In a servo motor a 20-pole socket on the control board looks up through a window into the bay where customers plug in a module. Water or swarf that falls into the open bay must not reach the board below. The socket's body is 4 x 20 mm. The window round it, in a flat plastic floor, is 5.2 x 21.2 mm. The board's top edge, where the socket comes out, lies 1.5 mm under that floor. The part goes onto the socket before the board is installed, and has to stay there by itself until the floor comes down on it. One per motor, 5,000 a year.

The gap round the socket is about 0.6 mm wide and varies with the fit of board and floor, so something soft has to fill it. A flat rubber collar does so from below.

It is 10 x 26 mm, which overlaps the window by 2.4 mm all round. Its own window, 3.5 x 19.5 mm, is 0.5 mm smaller than the socket each way, so the collar grips and stays put without glue.

The sheet is 2 mm thick in a space of 1.5 mm. Over the board's edge the floor squeezes it by a quarter; elsewhere its grip on the socket holds it up. NBR stands the oil found on machines. The shape is flat, so a steel-rule die cuts it from sheet and no mould is needed.

The model, in CadQuery:

```python
"""Socket collar. Grips the module socket and lies against the bay's floor from below."""

import cadquery as cq

COLLAR_T, COLLAR_WEB, COLLAR_GRIP = 2, 3, 0.25
SIGNAL_PITCH = 2
MODULE_SOCKET_POLES = 10
MODULE_SOCKET_H = 4

COLLAR_X, COLLAR_Y = MODULE_SOCKET_H / 2, MODULE_SOCKET_POLES * SIGNAL_PITCH / 2

result = (
    cq.Workplane("XY")
    .rect(2 * (COLLAR_X + COLLAR_WEB), 2 * (COLLAR_Y + COLLAR_WEB))
    .extrude(COLLAR_T)
    .edges("|Z")
    .fillet(2)
    .faces("<Z")
    .workplane(origin=(0, 0, 0))
    .rect(2 * (COLLAR_X - COLLAR_GRIP), 2 * (COLLAR_Y - COLLAR_GRIP))
    .cutThruAll()
)
```
